- Holds a satellite positioning module behind the tail of a quadcopter, with a clear view of the sky.
- Datum: centre line, midway between rotor rows; y to the rear, z up from the ground, in mm.
- Module: 18.5 × 18.5 × 7.1, 9.4 g. Its front top edge is at y 43.2, z 23.6, and it slopes down to the rear by 31°, so that it lies level in fast flight.
- Support: two metal posts, 3.5 mm across, at (±8, 36), rising from a deck at z 15. Another part uses them above z 24.6.
- Four 0.8 mm wires come from the front at about z 18 to the module's front face, 1.2 mm above its underside.
- Propellers sweep overhead: stay below z 26.
- Full throttle loads the module with 0.75 N; crashes with far more.
- 2,000 a year. Flexible plastics are not available.

A sloping tray on two upright sleeves would need a complicated mould, and 2,000 a year hardly repays one. It is printed in PA12 powder, which needs no supports under the slope.

The tray has 0.15 mm of play round the module, 1.3 mm walls and a 1 mm floor. Its rim ends 3 mm below the module's top, so the receiving face stands clear. A miniature cable tie, 1.6 mm wide, holds the module down. It runs through a 2 mm slot at the front and a channel under the tray.

The sleeves fill the height from the deck to z 24.6. Since PA12 doesn't stretch, six ribs in each bore grip the post by 0.04 mm a side and crush a little as it goes in. They fade out at both ends to start easily. The sleeve's wall is 0.9 mm outside the ribs. A solid web joins sleeves and tray, with an opening 4.6 × 3 mm for the wires.

The model, in FreeCAD:

```python
"""Satellite mount."""

import math
import FreeCAD as App
import Part
from FreeCAD import Vector

REAR_POST = (8, 36)
ARM_Z = 9.5
ARM_T = 4
PLATE_T = 1.5
POST_D = 3.5
ARM_TOP = ARM_Z + ARM_T
DECK_Z = ARM_TOP + PLATE_T
POST_BORE = 3.8
RIB_R, RIB_GRIP, RIB_LEAD = 0.5, 0.04, 0.8  # crush ribs grip the posts
TAIL_SLEEVE_D, TAIL_SPLIT = 5.6, 24.6
GPS_AT = (43.2, 23.6)
GPS_TILT = 31
GPS_W = 18.5
GPS_H = 7.1
TRAY_WALL, TRAY_RIM, TRAY_FLOOR, FIT = 1.3, 3, 1, 0.15
BAND_W, BAND_T, BAND_X = 1.6, 0.8, -4.3
BAND_WAY_W = BAND_W + 0.4
LEAD_WAY_W = 4.6


def step(origin, angle, along, across=0):
    """The point so far along and across a direction."""
    a = math.radians(angle)
    return (origin[0] + along * math.cos(a) - across * math.sin(a),
            origin[1] + along * math.sin(a) + across * math.cos(a))


def both_sides(points):
    return [*points, *((-x, *rest) for x, *rest in reversed(points))]


def oblong(x0, x1, y0, y1, z0, z1):
    """A box between two opposite corners."""
    return Part.makeBox(x1 - x0, y1 - y0, z1 - z0, Vector(x0, y0, z0))


def ribbed_bore(z0, z1):
    """The hole for a standoff: six crush ribs, which run out toward both mouths."""
    r, crest = POST_BORE / 2, POST_D / 2 - RIB_GRIP
    axis = Vector(0, 0, 1)
    rib = oblong(r / 2, 1.5 * r, -RIB_R, RIB_R, z0, z1)
    ribs = [rib.rotated(Vector(0, 0, 0), axis, 60 * i) for i in range(6)]
    bore = Part.makeCylinder(r, z1 - z0, Vector(0, 0, z0)).cut(ribs)
    # the seam of the core lies between two ribs
    core = Part.makeCylinder(crest, z1 - z0, Vector(0, 0, z0)).rotated(Vector(0, 0, 0), axis, 30)
    bore = bore.fuse(core).removeSplitter()
    leads = [
        Part.makeCone(r + 0.1, crest - 0.1, RIB_LEAD, Vector(0, 0, z0)),
        Part.makeCone(crest - 0.1, r + 0.1, RIB_LEAD, Vector(0, 0, z1 - RIB_LEAD)),
    ]
    return bore.fuse(leads).removeSplitter()


GPS_PLANE = App.Placement(Vector(0, *GPS_AT), App.Rotation(Vector(1, 0, 0), -GPS_TILT)).toMatrix()

half, low = GPS_W / 2 + FIT + TRAY_WALL, GPS_H + TRAY_FLOOR
front = -FIT - TRAY_WALL

tray = oblong(-half, half, front, GPS_W - front, -low, -TRAY_RIM)
corners = [e for e in tray.Edges if abs(e.tangentAt(e.FirstParameter).z) > 0.9]
tray = tray.makeFillet(1, corners).transformed(GPS_PLANE)

web = [
    (REAR_POST[1], DECK_Z),
    step(GPS_AT, -GPS_TILT, 3, -low),
    step(GPS_AT, -GPS_TILT, 3, -TRAY_RIM),
    (REAR_POST[1], TAIL_SPLIT - 0.6),
]
web = Part.makePolygon([Vector(-half, y, z) for y, z in web + web[:1]])
web = Part.Face(web).extrude(Vector(2 * half, 0, 0))
mount = tray.fuse(web).removeSplitter()

posts = [Vector(x, y, DECK_Z) for x, y in both_sides([REAR_POST])]
sleeves = [Part.makeCylinder(TAIL_SLEEVE_D / 2, TAIL_SPLIT - DECK_Z, p) for p in posts]
mount = mount.fuse(sleeves).removeSplitter()
bore = ribbed_bore(0, TAIL_SPLIT - DECK_Z)
mount = mount.cut([bore.translated(p) for p in posts])

pocket = oblong(-GPS_W / 2 - FIT, GPS_W / 2 + FIT, -FIT, GPS_W + FIT, -GPS_H, 0)
mount = mount.cut(pocket.transformed(GPS_PLANE))

# way for the lead
mount = mount.cut(oblong(-LEAD_WAY_W / 2, LEAD_WAY_W / 2, REAR_POST[1], REAR_POST[1] + 6, DECK_Z + 1.5, DECK_Z + 4.5))

# room for the band under the tray
band_way = oblong(BAND_X - BAND_WAY_W / 2, BAND_X + BAND_WAY_W / 2, front, GPS_W, -2 * low, -low)
mount = mount.cut(band_way.transformed(GPS_PLANE))

# slot for the band
slot = oblong(BAND_X - BAND_WAY_W / 2, BAND_X + BAND_WAY_W / 2, front - BAND_T - 0.4, front + 0.6, -2 * low, 0)
mount = mount.cut(slot.transformed(GPS_PLANE))

result = mount.removeSplitter()
Part.show(result)
```
